We need the shaft that takes torque along a swinging robot arm, from a torque limiter near the pivot to an angle head near the tip. It turns at 30 rpm and the limiter slips at 11 N m.

Measure back toward the pivot from the head's input face. The head has a 12 mm keyed bore, 23 mm deep. A 6001 bearing (12 bore, 8 wide, inner ring 17.1 outside) sits from 230 to 238 mm. The limiter's 12 mm keyed bore opens at 245 mm and is 16.5 deep. All keys are 4 x 4 to DIN 6885. The bearing and the head's face must keep the shaft in place lengthwise.

The arm's motor lifts whatever this weighs, so grams count. Fair weather; five a year.

Weight decides the material. In 7075 the shaft comes to about 150 g; steel would make it over 400. Strength is no obstacle: at 11 N m the 12 mm ends see 16 × 11,000 / (π × 12³) = 32 MPa in shear, and the shorter key presses on its seat with about 70 MPa, against a yield near 480.

It is turned from bar, 283.5 mm long. Both ends are 12 mm for the bores and the bearing, and the long middle is 16 mm. That step makes the two shoulders that locate it: one against the bearing at 230 mm, the other 0.5 mm short of the head's face. It also stays below the bearing's 17.1 mm inner ring. The thicker middle twists by only about 0.8 degrees.

The head end stops 0.5 mm above the bore's bottom, so the shaft can't jam between the two. Key seats are milled 16 mm long at the limiter and 20 mm in the head's deeper bore. Chamfers of 0.5 mm lead both ends in.

The part in build123d (millimetres):

```python
"""Drive shaft. z runs from the arm's pivot toward the head, whose input face is at z = 394."""

from build123d import *

BELOW = (Align.CENTER, Align.CENTER, Align.MAX)
CLEAR = {3: 3.4, 4: 4.5, 5: 5.5, 6: 6.6, 8: 9}
SINK = 2.24  # head of ISO 10642, in diameters
EDGE = 0.5  # lead-in chamfers
SHAFT_D = 12
COLLAR_D = 16
GROOVE_D = 11.5
GROOVE_W = 1.1
KEY_W = 4
KEY_FLOOR = 3.5
KEY_L = 20
SHORT_KEY_L = 16
BRACKET_T = 12
STEADY_U = 152
LIMITER_U = 110
LIMITER_L = 39
LIMITER_DEEP = 16
HEAD_U = 394
HEAD_DEEP = 24


def drill(holes):
    for hole in holes:
        with Locations(Plane(hole.at, z_dir=-Vector(hole.along))):
            d = CLEAR[hole.d] if hole.kind == "sink" else hole.d
            Cylinder(d / 2, hole.depth, align=BELOW, mode=Mode.SUBTRACT)
            if hole.kind == "sink":
                Cone(0, SINK * hole.d / 2, SINK * hole.d / 2, align=BELOW, mode=Mode.SUBTRACT)
            if hole.kind == "blind":
                Cylinder((d - hole.lead) / 2, hole.depth + 2 * hole.lead, align=BELOW, mode=Mode.SUBTRACT)


def half_section(points):
    with BuildSketch(Plane.XZ) as section:
        Polygon(*points, align=None)
    return section.sketch


def stepped(start, steps):
    """The outline (r, z) of a shaft from its steps (diameter, end), with chamfered ends."""
    line = []
    for d, end in steps:
        line += [(d / 2, start), (d / 2, end)]
        start = end
    (r0, z0), (r1, z1) = line[0], line[-1]
    return [(r0 - EDGE, z0), (r0, z0 + EDGE), *line[1:-1], (r1, z1 - EDGE), (r1 - EDGE, z1)]


def solid_section(line):
    return half_section([(0, line[0][1]), *line, (0, line[-1][1])])


def cut_grooves(starts, d=GROOVE_D, width=GROOVE_W):
    for z in starts:
        with BuildSketch(Plane.XY.offset(z)) as groove:
            Circle(SHAFT_D / 2 + EDGE)
            Circle(d / 2, mode=Mode.SUBTRACT)
        extrude(groove.sketch, width, mode=Mode.SUBTRACT)


def cut_key_seats(seats):
    for z, length in seats:
        with BuildSketch(Plane.YZ.offset(KEY_FLOOR)) as seat:
            with Locations((0, z)):
                SlotOverall(length, KEY_W, rotation=90)
        extrude(seat.sketch, KEY_W, mode=Mode.SUBTRACT)


DRIVE_SHAFT_LINE = stepped(LIMITER_U + LIMITER_L - LIMITER_DEEP, [(SHAFT_D, STEADY_U + BRACKET_T), (COLLAR_D, HEAD_U - EDGE), (SHAFT_D, HEAD_U + HEAD_DEEP - 1.5)])
DRIVE_SHAFT_KEYS = ((LIMITER_U + LIMITER_L - 6, SHORT_KEY_L), (HEAD_U + 11, KEY_L))
line = DRIVE_SHAFT_LINE
grooves = ()
keys = DRIVE_SHAFT_KEYS
holes = ()

with BuildPart() as part:
    revolve(solid_section(line), Axis.Z)
    cut_grooves(grooves)
    cut_key_seats(keys)
    drill(holes)

result = part.part
```
